Background: this is the parallel middle of an underwater vehicle's flooded skin. It slides over a finished chassis. Datum: its front edge, on the hull's axis.

- 340 mm outside and 1,640 mm long, flush with nose and tail.
- It slides on four rails whose corners run at 164.3 mm radius.
- A ring cut to suit its bore is bonded into the front end.
- Two deck blocks, bonded inside, carry it. They need openings of 190 × 104 mm centred at 435 and 1,465.
- A mast stands on the crown, held from inside by M5 screws at 80 and 210. Leads with 19 mm plugs pass into it at 112 and 145.
- A keel opening of 230 × 142 mm starts at 50.
- Hull and mast must flood, drain and lose their air.
- Fresh and salt water; three a year; no fibre lay-up and no large forming tool.

A tube this long would need a 1.64 m form if it were moulded in halves, for three pieces a year. Rolled cotton-phenolic tube comes round and seamless, so the work is sawing to length, routing the openings and drilling in a jig. Paint seals the laminate.

The wall is 5 mm. The bore is left as rolled, 330 ± 0.75 mm, so even the tightest tube clears the rails' corners by 0.3 mm in radius. With its openings cut, the shell weighs about 11.5 kg at 1.4 g/cm³.

Four 16 mm drains lie along the keel. Four slots of 50 × 20 mm on the shoulders and two 3 mm holes on the crown let air out. Three 10 mm holes under the mast flood it. The mast's screws get 5.5 mm holes, and its leads 22 mm, so the plugs pass through already fitted.

The model, in CadQuery:

```python
"""Middle shell. A rolled cotton-phenolic tube of 1.4 g/cm3, sealed by its paint.
x runs aft along the hull's axis from the vehicle's nose, so the shell's front edge lies at x = 600; z is up."""

import cadquery as cq

HULL_R = 170
NOSE_END, TAIL_START = 600, 2240
WALL = 5
BORE_R = HULL_R - WALL
HATCH_W = 142
CORNER = 6
KEEL_HATCH = (650, 880)
AIR_VENTS, AIR_VENT_D = (1570, 2205), 3  # on the crown
SEATS = (1035, 2065)
SEAT_L = 190
SEAT_W = 104
MIDDLE_VENTS = [(1405, 1455), (1700, 1750)]
VENT_W = 20
VENT_Y = 60
VENT_CORNER = 4
MIDDLE_DRAINS = (1190, 1570, 1950, 2190)
DRAIN_D = 16
MAST_STUDS = (680, 810)
ANTENNA_X = 745
MAST_FLOODS = (640, 778, 845)
PLUG_HOLE = 22
GNSS_X = 712
CLEAR = {3: 3.4, 4: 4.5, 5: 5.5, 6: 6.6, 8: 9, 12: 13}
UP = HULL_R + 1
DOWN = -UP


def drill(xs, d, reach):
    """Round holes on the centreline, from the hull's axis out through the wall."""
    return cq.Workplane("XY").pushPoints([(x, 0) for x in xs]).circle(d / 2).extrude(reach)


def plan(span, width, corner, reach, y=0):
    """An opening in the deck, seen from above."""
    return (
        cq.Workplane("XY", origin=(sum(span) / 2, y, 0))
        .rect(span[1] - span[0], width)
        .extrude(reach)
        .edges("|Z")
        .fillet(corner)
    )


SEAT_SPANS = [(x - SEAT_L / 2, x + SEAT_L / 2) for x in SEATS]
DECK_HOLES = [
    (MAST_STUDS, CLEAR[5]),
    ((GNSS_X, ANTENNA_X), PLUG_HOLE),
    (MAST_FLOODS, 10),
    (AIR_VENTS, AIR_VENT_D),
]

shell = (
    cq.Workplane("YZ", origin=(NOSE_END, 0, 0))
    .circle(HULL_R)
    .circle(BORE_R)
    .extrude(TAIL_START - NOSE_END)
)
for span in SEAT_SPANS:
    shell = shell.cut(plan(span, SEAT_W, CORNER, UP))
for span in MIDDLE_VENTS:
    for side in (-1, 1):
        shell = shell.cut(plan(span, VENT_W, VENT_CORNER, UP, side * VENT_Y))
shell = shell.cut(plan(KEEL_HATCH, HATCH_W, CORNER, DOWN))
for xs, d in DECK_HOLES:
    shell = shell.cut(drill(xs, d, UP))
shell = shell.cut(drill(MIDDLE_DRAINS, DRAIN_D, DOWN))

result = shell
```
